A trolley rolls inside a hollow boom and must be stopped softly at the inner end of its track. Needed: the piece that holds the rubber buffer there.

- Track floor: 6 mm steel, flat, 88 mm wide between the walls. It has two countersunk holes for M6 x 16 screws, put in from below, 36 mm apart and 25 mm behind the plane where the buffer is seated.
- Buffer: 40 mm across, 30 mm long, with an M8 x 10 stud. Its axis is 30 mm above the floor, level with the trolley's axles.
- Force: 1.1 kN along the track, from a 3.5 kN load that swings 17 degrees as the trolley stops.
- An air hose passes overhead, 86 mm above the floor.
- It goes in through the boom's far end. 150 a year.

Rolled angle already has the right shape, so I saw 60 mm lengths from 60 x 60 x 8 mm S235, then drill and tap them. It stays 26 mm under the hose.

The foot points away from the trolley, so a blow presses its far end onto the floor. The screws at the heel side then share 1.1 kN x 30 / 35 = 0.94 kN of pull. Turned round, the foot would lie in the trolley's way.

The upright bends most just above the foot: 1.1 kN x 22 mm = 24 N m on 60 x 8 mm, or 38 MPa. Its 60 mm height backs the whole 40 mm buffer.

All three holes are threaded in the angle itself, because nobody can hold a nut this deep inside a boom. The 8 mm thickness gives the M6 screws more than one diameter of thread.

The part in CadQuery (millimetres):

```python
"""Track stop."""

import cadquery as cq

M6 = (6, 1)
M8 = (8, 1.25)
BOOM_WALL = 6
STOP_LEG, STOP_T, STOP_W = 60, 8, 60
STOP_SCREW_X, STOP_SCREW_Y = 25, 18
WHEEL_D = 60
AXLE_Z = BOOM_WALL + WHEEL_D / 2

stop = (
    cq.Workplane("XZ")
    .polyline([(0, 0), (STOP_LEG, 0), (STOP_LEG, STOP_T), (STOP_T, STOP_T), (STOP_T, STOP_LEG), (0, STOP_LEG)])
    .close()
    .extrude(STOP_W / 2, both=True)
)
screws = (
    cq.Workplane("XY")
    .pushPoints([(STOP_SCREW_X, side * STOP_SCREW_Y) for side in (-1, 1)])
    .circle(M6[0] / 2)
    .extrude(STOP_T)
)
axle = cq.Workplane("YZ").center(0, AXLE_Z - BOOM_WALL).circle(M8[0] / 2).extrude(STOP_T)

result = stop.cut(screws).cut(axle)
```
